At the tail of our chip conveyor the two belt chains run round fixed discs. This part carries the discs. It doesn't rotate, and it must keep the discs from rotating too. When a disc's rim is worn on one side, a fitter turns it half a turn and refits it.

Measured from the machine's centreline, the discs are 8 mm thick and centred at 140 mm either side. A spacer between them stops them moving inward; something on your part must stop them moving outward. Seats on the casing, 20 mm wide and centred at 171 mm, take the ends from above, each with one vertical M8 screw. The casing walls are 362 mm apart inside. Bores, spacer and seats will be cut to suit your section.

The worst load is a reversal against a jam: 6.7 kN level, toward the head, possibly all on one disc. Expect coolant and fine chips. Quantity: 150 a year.

A square section answers two needs at once. The discs can't turn on it, yet they fit again after half a turn. Bright square bar in S235 needs only sawing and drilling, and it is blackened against rust.

With all 6.7 kN on one disc, 31 mm from the nearer seat and 311 mm from the other, the bending moment is 6700 × 31 × 311 / 342 = 189 N m. A 25 mm square has a section modulus of 2604 mm³, so the stress is about 73 MPa.

The bar is 360 mm long, which leaves 1 mm at each wall for lowering it in. Four vertical holes are drilled in a jig. Those at 147.25 mm are 6 mm in diameter and take pressed-in pins that stand 0.25 mm outside the discs. Those at 171 mm are 10 mm for the M8 screws, so the seats may be welded up to 1 mm out of place.

CAD program (CadQuery, mm):

```python
"""Tail axle."""

import cadquery as cq

HALF = 184
SHEET = 3
INSIDE = HALF - SHEET
DROP_IN_PLAY = 1
CLEAR_M8 = 9
CHAIN_Y = 140
TAIL_DISC_T = 8
AXLE, AXLE_PLAY, AXLE_PIN = 25, 0.5, (6, 40)  # square bar
SADDLE_T = 20
AXLE_PIN_Y, SADDLE_Y = CHAIN_Y + (TAIL_DISC_T + AXLE_PIN[0] + AXLE_PLAY) / 2, INSIDE - SADDLE_T / 2
AXLE_HOLES = ((SADDLE_Y, CLEAR_M8 + 1), (AXLE_PIN_Y, AXLE_PIN[0]))

axle = cq.Workplane("XY").box(AXLE, 2 * (INSIDE - DROP_IN_PLAY), AXLE)
for y, d in AXLE_HOLES:
    axle = axle.cut(
        cq.Workplane("XY").pushPoints([(0, -y), (0, y)]).circle(d / 2).extrude(AXLE, both=True)
    )

result = axle
```
